The plate that carries a glass lifter's turning cup frame is 12 mm thick, and a cylinder tilts it through a pin held 45 mm below its straight lower edge by two upright ears. The ears are 10 mm thick and 30 mm apart, centred, and stand against the plate's rear face; under its edge they reach forward to the line of its front face, and from 10 mm below the edge further still. Hinge cheeks stand at both sides, their inner faces 350 mm apart. The cup frame's slewing drive, 244 mm across, is bolted to the plate's front face, and its rim ends 3 mm above the middle of the lower edge. Design a stiffener at that lower edge that takes the cylinder's pull from the ears to the cheeks: the pull reaches 13 kN in normal work and swings through square to the plate as it tilts, and 150 a year are needed.

Pulled in the middle and held at the cheeks, the plate's lower edge would bow. A rib lying flat under that edge is stiff in just this direction. I cut it by laser from 10 mm S355 and weld it to plate, ears and cheeks. In front, the middle 60 mm of the joint with the plate stays unwelded, as a bead there would hold the slewing drive off its seat.

Half the pull, 6.5 kN, acts 155 mm from each cheek and makes 1.0 kN m. The rib is 58 mm deep at the middle, which gives 180 MPa if it works alone, and the plate welded along it lowers that. Towards the cheeks the moment fades, so the part ahead of the plate's face tapers to 32 mm.

At the back the rib runs under the plate's full 12 mm. A notch 50 mm wide in the middle lets both ears pass up behind the plate, so their welds reach plate and rib alike.

The model, in build123d:

```python
"""Yoke rib. Lies under the yoke plate's edge and carries the flip cylinder's pull from the ears, which stand in its notch, out to the cheeks.

x = 0 is the plate's front face, and x runs rearward; z = 0 is the rib's middle plane, 5 mm below the plate's lower edge.
"""

from build123d import *

LUG_T = 10
LUG_GAP = 30
TIE_T = 10
THICK = 12
YOKE_Y = 175


def outline(*corners):
    """In a sketch: a polygon; a corner (x, y, r) is rounded."""
    Polygon(*[c[:2] for c in corners], align=None)
    for c in corners:
        if len(c) > 2:
            fillet(vertices().sort_by_distance((c[0], c[1], 0))[0], c[2])


def plate(t):
    """The pending sketch as a plate about its middle plane."""
    extrude(amount=t / 2, both=True)


half = [(0, LUG_GAP / 2 + LUG_T), (THICK, LUG_GAP / 2 + LUG_T), (THICK, YOKE_Y), (-32, YOKE_Y), (-58, 40, 60)]
with BuildPart() as p:
    with BuildSketch():
        outline(*half, *[(u, -y, *r) for u, y, *r in half[::-1]])
    plate(TIE_T)

result = p.part
```
